- Job: in a display drone's folding gear, this piece ties the thigh to a pin that runs in a curved slot in the hip housing. At the end of the slot it braces the standing leg.
- Datum: the pivot on the thigh. There it straddles a lug 8.2 mm thick and 6 mm in radius, and turns with a brass sleeve, 4.4 mm in diameter and 16.2 mm long, that is clamped by a screw and nut.
- The slot pin's axis is parallel, 73 mm away. The pin's middle is 5.9 mm in diameter and 16.5 mm long.
- The housing is 17 mm wide inside.
- Motion: 34° at the thigh, by hand, no lubrication.
- Load: up to 120 N along the piece, if it alone resists a 20 N push at the foot.
- Number: twenty a year, used indoors.

The housing's 17 mm room and the 16.2 mm sleeve set the width at 16 mm, so the screw and nut clamp the sleeve and never pinch the link. The link is a straight bar, 11 mm deep with round ends.

At the thigh it forks round the lug with a 9 mm gap, cut 20 mm deep from the pivot. The two prongs are 3.5 mm thick. Beside the eye they leave 2 x 3.5 x 6.5 = 45.5 mm², so 120 N gives under 3 MPa, and PLA is strong enough. It is printed on its edge with the fork upright.

Between the fork and the far eye a closed cell, 10 mm wide, saves material behind 1.4 mm skins. Both eyes are reamed, to 4.5 and 6 mm, which leaves 0.1 mm of play on sleeve and pin.

CAD program (OpenSCAD, mm):

```openscad
// Link.

$fn = 96;

LEAD_IN = 0.4;
SKIN = 1.4;
CELL = 10;
FORK = 9;
LINK = 73;
LINK_R = 5.5;
LINK_WIDTH = 16;
LINK_FORK = 20;
LINK_EYE = 4.5;
PIN_EYE = 6;
EPS = 0.01;


// A round disc with lead-in chamfers round both flat sides.
module eased_disc(r, width) {
    cylinder(r = r, h = width - 2 * LEAD_IN, center = true);
    cylinder(r = r - LEAD_IN, h = width, center = true);
}


// A bore through a tongue or link, with a lead-in at both ends.
module eye(at, d, width) {
    r = d / 2;
    mouth = r + LEAD_IN + EPS;
    end = width / 2 + EPS;
    translate(at)
        rotate_extrude()
            polygon([
                [0, -end],
                [mouth, -end],
                [r, -width / 2 + LEAD_IN],
                [r, width / 2 - LEAD_IN],
                [mouth, end],
                [0, end]
            ]);
}


module link() {
    difference() {
        hull()
            for (x = [0, LINK])
                translate([x, 0, 0])
                    eased_disc(LINK_R, LINK_WIDTH);

        cube([2 * LINK_FORK, 2 * LINK_R + 2 * EPS, FORK], center = true);

        // a closed cell
        translate([LINK_FORK + 2, -(LINK_R - SKIN), -CELL / 2])
            cube([LINK - LINK_FORK - 2 - LINK_R, 2 * (LINK_R - SKIN), CELL]);

        cylinder(d = LINK_EYE, h = LINK_WIDTH + 2 * EPS, center = true);
        eye([LINK, 0], PIN_EYE, LINK_WIDTH);
    }
}

link();
```
